The phone holder on a toy remote grips a phone by its two long edges. Its jaws are smooth hard plastic, and we want a pad that stops the phone from sliding or getting scratched.

One jaw is a flat lip, 66 mm wide and 8.7 mm high, which takes two pads, centred 22 mm either side of its middle. The other jaw is a sprung tongue, 16 mm wide, with one pad on its centre line; along the tongue there is flat room from its root for about 12 mm. The same pad should suit all three places. The jaws press with 3.6 N on the narrowest phone and 11 N on the widest. A phone weighs up to 250 g and may be held on edge. Anything over 1.5 mm thick would eat into the jaws' opening. The line has no time for wet glue. 600,000 pieces a year.

Held on edge, the phone pulls with 2.45 N, and two jaws at 3.6 N must stop it: that takes a friction coefficient of 0.34. Bare hard plastic on a phone's smooth edge is doubtful there, while soft foam should exceed it; a slip test will confirm that.

Self-adhesive foam sheet suits the line, since the operator peels and presses. A steel-rule die cuts the pads by the sheet, which is the cheapest way to 600,000.

One size serves all three places: 14 x 8 mm. The 14 mm leaves 1 mm on each side of the 16 mm tongue, and the 8 mm leaves 0.35 mm above and below on the 8.7 mm lip. It is 1 mm thick, enough to give a little under the phone's edge without taking much of the opening. The corners have a radius of 0.8 mm, because sharp corners are where a stuck pad starts to peel.

CAD program (FreeCAD, mm):

```python
"""Jaw pad."""

import FreeCAD as App
import Part
from FreeCAD import Vector

FOAM_R = 0.8
JAW_PAD = (14, 8)
JAW_PAD_T = 1


def block(size, z0, z1, radius):
    """An upright block centred on the Z axis, with its four vertical edges rounded."""
    length, width = size
    body = Part.makeBox(length, width, z1 - z0, Vector(-length / 2, -width / 2, z0))
    upright = [e for e in body.Edges if e.BoundBox.ZLength > (z1 - z0) / 2]
    return body.makeFillet(radius, upright)


pad = block(JAW_PAD, 0, JAW_PAD_T, FOAM_R)

result = pad
Part.show(result)
```
